- Job: ends the tube by which an operator's console hangs from a swinging boom, and joins it to a bought swivel.
- Datum: the tube's axis, and the swivel's top face at z 0.
- Above: tube 60 outside, 50 inside, welded on. Cables of 11 and 6 mm come down through it.
- Below: swivel 140 across with a 40 mm bore and four M8 threads on a 110 circle. Seen from above, the threads stand at 45, 135, 225 and 315° from x, and the boom's pivot lies at 129°.
- An M12 inductive switch turns with the console. It looks up from 2 below z 0, at radius 98. It must respond only when it stands under the boom, on the side toward the boom's pivot.
- Load: 1 kN hanging, plus an operator leaning on the console with 50 N m.
- One per machine, 12 a year.

The flange does two jobs: it carries the console and it tells the switch where the boom is. One laser-cut plate of S235, 12 mm thick, does both.

The round part is 140 mm across, matching the swivel. Its 40 mm hole continues the swivel's bore for the cables and leaves the tube's end a full ring to stand on. Four 9 mm holes on the 110 mm circle take M8 screws. Their heads keep about 18 mm from the tube, room for the weld and a key. At 12 mm the plate stays flat enough after welding to sit on the swivel.

For the switch, an ear grows out of the edge and ends in a 6 mm radius about a point 98 mm from the axis. It is about 16 mm wide there and covers the whole face of the 12 mm switch. It points back along the boom. Beyond the ear's tapering flanks the plate's edge is at radius 70, 22 mm inside the switch's face, so it can't respond by mistake. A separate target would have to be set by hand; the cut places this one from the screw holes. Its angle to the boom comes from the weld, so the flange is tacked to the tube with the ear pointing at the boom's pivot.

The model, in FreeCAD:

```python
"""Drop flange."""

import FreeCAD as App
import Part
from FreeCAD import Vector
from math import acos, atan2, cos, degrees, dist, radians, sin

CLEAR = {3: 3.4, 4: 4.5, 5: 5.5, 6: 6.6, 8: 9, 10: 11, 12: 13.5, 16: 17.5}


def polar(r, angle, x=0, y=0):
    return x + r * cos(radians(angle)), y + r * sin(radians(angle))


def bolt_circle(d, x=0, y=0, angles=(45, 135, 225, 315)):
    return [polar(d / 2, a, x, y) for a in angles]


SWING_ANGLE = -51
AHEAD = -90 - SWING_ANGLE
SWIVEL_SENSOR_R = 98
DROP_FLANGE, DROP_SCREWS = (140, 12), bolt_circle(110)


def band(*circles):
    """The outline of a band round circles (x, y, r), given anticlockwise."""
    pairs = list(zip(circles, circles[1:] + circles[:1]))
    normals = [degrees(atan2(b[1] - a[1], b[0] - a[0]) - acos((a[2] - b[2]) / dist(a[:2], b[:2]))) for a, b in pairs]
    edges = []
    for (a, b), n, after in zip(pairs, normals, normals[1:] + normals[:1]):
        start = Vector(*polar(a[2], n, *a[:2]), 0)
        arc = [Vector(*polar(b[2], n + k * ((after - n) % 360) / 2, *b[:2]), 0) for k in range(3)]
        edges.append(Part.LineSegment(start, arc[0]).toShape())
        edges.append(Part.Arc(*arc).toShape())
    return Part.Face(Part.Wire(edges))


def holes(shape, d, points=((0, 0),)):
    """Holes right through the flange."""
    height = DROP_FLANGE[1] + 2
    return shape.cut([Part.makeCylinder(d / 2, height, Vector(x, y, -1)) for x, y in points])


part = band((0, 0, DROP_FLANGE[0] / 2), (*polar(SWIVEL_SENSOR_R, 90 - AHEAD), 6)).extrude(Vector(0, 0, DROP_FLANGE[1]))  # its ear is the swivel switch's target
part = holes(part, 40)
part = holes(part, CLEAR[8], DROP_SCREWS)

result = part
Part.show(result)
```
